- Joins a servo motor to the back of a gearbox and centres it. All heights are from the motor face.
- Motor: 130 square flange, 110 pilot, four M8 screws on a 145 circle at the corners.
- Gearbox housing: 91.98 spigot from 55 to a shoulder at 74; 95 mm outside beyond it.
- Rear cover in between: 91.6 flange with its face at 49, and a 69 boss reaching down to 34.5. Four M3 cap heads stand on that face, on the axes of an 86 circle. Eight more M3 threads in the housing, midway between the axes and diagonals of that circle, are free for this part.
- A shaft clamp spins inside, within 52 mm. Its screw lies 28.7 up and 17 off the axis, and takes a 5 mm key from the side.
- M5 screws enter the gearbox flange from behind, at 90 on a 109 circle.
- Motor torque 20.6 N m, double in a stop. Keep it light; coolant splashes it.

Aluminium 6061-T6 keeps this bulky piece near 1.2 kg; steel would weigh almost three times as much. It is turned from bar so that pilot and sleeve share one axis, then milled square and drilled.

The 92 mm sleeve runs on to the housing's spigot with 0.02 mm of play, so the motor is centred on the housing itself. The floor seats on the cover, and a 0.3 mm gap at the housing's shoulder makes sure it does. Eight M3 screws pass through floor and cover into the housing. Four 5.8 mm holes drop over the cover's screw heads and clock the adapter.

Above the square block the outside slopes to a 95 mm neck, which leaves 38 mm behind the flange for the M5 screws. The M8 threads are 18 mm deep because they sit in aluminium.

An M14 × 1.5 side hole admits the key and is then plugged. The outside is powder coated. Left open, the 0.3 mm gap at the housing's shoulder would let coolant creep along the sleeve and through the 5.8 mm holes to the clamp and the motor shaft. So it is filled all round with a coolant-resistant sealant once the eight screws are tight. The bead has to be cut, and laid afresh, whenever the adapter comes off.

The part in build123d (millimetres):

```python
"""Motor adapter. Motor flange and neck in one piece. The side hole takes the key for the clamp screw."""

import math
from build123d import *

EDGE = 0.3
LEAD_IN = 0.5
PITCH = {3: 0.5, 4: 0.7, 6: 1, 8: 1.25, 14: 1.5}  # metric threads; M14 is the fine one
CLEARANCE = {3: 3.4, 5: 5.5, 6: 6.6}
COUNTERBORE = {3: 6.5, 6: 10.5}
DRILL_POINT = 140
SHOULDER_FILLET = 0.8
SQUARE = 130
CORNER_D = 165
CORNER_Z, CORNER_FILLET, SIDE_FILLET = 40, 2.5, 1.5
NECK_D, NECK_Z, NECK_FILLET = 95, 55, 3
SEAM_Z, SEAM_GAP = 74, 0.3  # the gap is filled with sealant once the screws are tight
MOTOR_PILOT_D, MOTOR_PILOT_DEPTH, MOTOR_PILOT_CHAMFER = 110, 15, 1
MOTOR_CIRCLE, MOTOR_THREAD, MOTOR_COUNTERSINK = 145, 8, 0.8
MOTOR_THREAD_DEPTH = 18
CAVITY_D = 100
CAVITY_Z, FLOOR_BORE = 41, 69.3
SLEEVE_BORE, SLEEVE_Z = 92, 49  # H6: the neck is a sleeve that centres the motor on the housing itself
PLUG_THREAD = 14
PLUG_THREAD_DEPTH = 11
KEY_HOLE_D, KEY_HOLE_Y = PLUG_THREAD - PITCH[PLUG_THREAD], 19
SCREW_CIRCLE = 86
SCREW_THREAD = 3
COVER_SCREWS = 4
HEAD_HOLE_D = 5.8
ADAPTER_SCREWS = 8
ADAPTER_SCREW_Z = 44.5
ADAPTER_SCREW_ANGLE = 180 / ADAPTER_SCREWS
HUB_Z = 22.5
CLAMP_H = 6.2
CLAMP_Z = HUB_Z + CLAMP_H
ON_FLOOR = (Align.CENTER, Align.CENTER, Align.MIN)


def outline(base, *corners):
    """A turned outline as (diameter, height over base). A corner is (diameter, height), with its chamfer as a third size."""
    points = []
    for k, (d, z, *chamfer_size) in enumerate(corners):
        if not chamfer_size:
            points.append((d, z - base))
            continue
        for other in (corners[k - 1], corners[k + 1]):
            share = chamfer_size[0] / math.hypot((other[0] - d) / 2, other[1] - z)
            points.append((d + (other[0] - d) * share, z + (other[1] - z) * share - base))
    return points


def half_section(points, fillets=None):
    """The sketch to revolve. fillets: a radius for each corner (diameter, height) that is rounded."""
    with BuildSketch(Plane.XZ) as section:
        with BuildLine():
            Polyline([(d / 2, z) for d, z in points], close=True)
        make_face()
        for (d, z), radius in (fillets or {}).items():
            fillet(section.vertices().sort_by_distance((d / 2, z, 0))[0], radius)
    return section.sketch


def drill_depth(thread, depth):
    """Depth of the tap drill's full diameter under a blind thread."""
    return depth + 2 * PITCH[thread]


def tapped_hole(thread, depth, countersink=EDGE):
    """The room of a blind thread that goes down from z = 0: countersink, thread, tap drill and its point."""
    core, bottom = thread - PITCH[thread], drill_depth(thread, depth)
    point = core / 2 / math.tan(math.radians(DRILL_POINT / 2))
    with BuildPart() as hole:
        revolve(half_section([(0, 0), (thread + 2 * countersink, 0), (thread, -countersink), (thread, -depth), (core, -depth), (core, -bottom),
                              (0, -bottom - point)]), Axis.Z)
    return hole.part


ADAPTER_SECTION = outline(
    0,
    (MOTOR_PILOT_D + 2 * MOTOR_PILOT_CHAMFER, 0), (CORNER_D, 0), (CORNER_D, CORNER_Z), (NECK_D, NECK_Z), (NECK_D, SEAM_Z - SEAM_GAP, EDGE),
    (SLEEVE_BORE, SEAM_Z - SEAM_GAP, LEAD_IN), (SLEEVE_BORE, SLEEVE_Z), (FLOOR_BORE, SLEEVE_Z, EDGE),
    (FLOOR_BORE, CAVITY_Z, EDGE), (CAVITY_D, CAVITY_Z), (CAVITY_D, MOTOR_PILOT_DEPTH, LEAD_IN),
    (MOTOR_PILOT_D, MOTOR_PILOT_DEPTH), (MOTOR_PILOT_D, MOTOR_PILOT_CHAMFER))
ADAPTER_FILLETS = {(CORNER_D, CORNER_Z): CORNER_FILLET, (NECK_D, NECK_Z): NECK_FILLET, (MOTOR_PILOT_D, MOTOR_PILOT_DEPTH): SHOULDER_FILLET}


def from_below(z=0):
    """A face at height z that looks toward the motor."""
    return Plane((0, 0, z), x_dir=(1, 0, 0), z_dir=(0, 0, -1))


motor_thread = tapped_hole(MOTOR_THREAD, MOTOR_THREAD_DEPTH, MOTOR_COUNTERSINK)
plug_thread = tapped_hole(PLUG_THREAD, PLUG_THREAD_DEPTH)
with BuildPart() as adapter:
    revolve(half_section(ADAPTER_SECTION, ADAPTER_FILLETS), Axis.Z)
    Box(SQUARE, SQUARE, SEAM_Z, align=ON_FLOOR, mode=Mode.INTERSECT)
    sides = adapter.faces().filter_by(Plane.XZ) + adapter.faces().filter_by(Plane.YZ)
    fillet([edge for side in sides for edge in side.edges() if edge.center().Z > 1], SIDE_FILLET)
    chamfer(adapter.faces().sort_by(Axis.Z)[0].outer_wire().edges(), EDGE)
    with Locations(from_below()), PolarLocations(MOTOR_CIRCLE / 2, 4, 45):
        add(motor_thread, mode=Mode.SUBTRACT)
    with Locations(from_below(CAVITY_Z)):
        with PolarLocations(SCREW_CIRCLE / 2, ADAPTER_SCREWS, ADAPTER_SCREW_ANGLE):
            CounterBoreHole(CLEARANCE[SCREW_THREAD] / 2, COUNTERBORE[SCREW_THREAD] / 2, ADAPTER_SCREW_Z - CAVITY_Z, SLEEVE_Z - CAVITY_Z)
        with PolarLocations(SCREW_CIRCLE / 2, COVER_SCREWS):
            Hole(HEAD_HOLE_D / 2, SLEEVE_Z - CAVITY_Z)
    with BuildSketch(Plane.YZ), Locations((KEY_HOLE_Y, CLAMP_Z)):
        Circle(KEY_HOLE_D / 2)
    extrude(amount=SQUARE / 2, mode=Mode.SUBTRACT)
    with Locations(Plane.YZ.offset(SQUARE / 2)), Locations((KEY_HOLE_Y, CLAMP_Z)):
        add(plug_thread, mode=Mode.SUBTRACT)

result = adapter.part
```
